Task: the hand nut that holds a drone's detachable landing leg in its socket. It should stay on the leg when the leg is off.

Datum: the socket's mouth, z up toward the aircraft.
- Socket: M18 x 1 from z 0 to 8, then a groove, then a plain 18 mm shank from z 10 up.
- Leg: a flange of 16.6 mm from z -2 to 0, to be pressed against the mouth. Below it, a carbon tube of 14 mm.
- A plastic trim ring snaps on your lower end: bore 16.86 mm for 4.1 mm, then an inner groove 17.6 mm across and 2 mm wide.

Landing loads go through the leg's plug into the socket, so the nut has only to keep the flange seated and carry the leg, under 1 N, against vibration. Users turn it with cold, wet fingers and no tool. 1,000 a year.

The loads are small, so grip and handling set the shape, and 6061 will do. The whole nut is turned, and ten shallow flutes are then milled along it for wet fingers.

Inside, from the top: a relief of 18.3 mm that clears the socket's shank, then M18 x 1, which engages over the socket's full 8 mm. Next comes a recess of 18.2 mm for the flange, and a shoulder with a 14.2 mm hole. The shoulder presses on the flange between 14.2 and 16.6 mm, 58 mm² in all. The hole slides on the 14 mm tube but can't pass the flange, so the nut stays on the leg.

The body is 22 mm across. That leaves 2 mm over the thread, or 1.5 under a flute. Both ends are bevelled.

Below the body a neck of 16.8 mm ends in a barb of 17.5 mm with a sloping nose. The trim ring is pushed over it and snaps into place.

The part in FreeCAD (millimetres):

```python
"""Leg nut, z up toward the aircraft; the socket's mouth is at z = -28."""

import FreeCAD as App
import Part
from FreeCAD import Vector

FLUTE_D = 4.8
FLUTE_DEPTH = 0.5
LEG_THREAD = 18
NUT_OUTSIDE = [(16.4, -41), (17.5, -39.6), (17.5, -39.2), (16.8, -39.2), (16.8, -35), (21.2, -35), (22, -34.6), (22, -19.5), (19.6, -17.5)]
NUT_INSIDE = [(14.2, -41), (14.2, -30), (18.2, -30), (18.2, -28), (LEG_THREAD, -28), (LEG_THREAD, -19.4), (18.3, -19.25), (18.3, -17.5)]  # its mouth clears the socket's shank
NUT_FLUTES = 10


def section(outside, inside):
    """Half the section of a turned piece, to revolve about z."""
    points = [Vector(d / 2, 0, z) for d, z in [*outside, *inside[::-1]]]
    return Part.Face(Part.makePolygon(points + points[:1]))


def flute_radius(outside):
    return max(d for d, z in outside) / 2 + FLUTE_D / 2 - FLUTE_DEPTH


nut = section(NUT_OUTSIDE, NUT_INSIDE).revolve(Vector(0, 0, 0), Vector(0, 0, 1), 360)
flute = Part.makeCylinder(FLUTE_D / 2, 50, Vector(flute_radius(NUT_OUTSIDE), 0, -50))
nut = nut.cut([flute.rotated(Vector(0, 0, 0), Vector(0, 0, 1), i * 360 / NUT_FLUTES) for i in range(NUT_FLUTES)])

result = nut
Part.show(result)
```
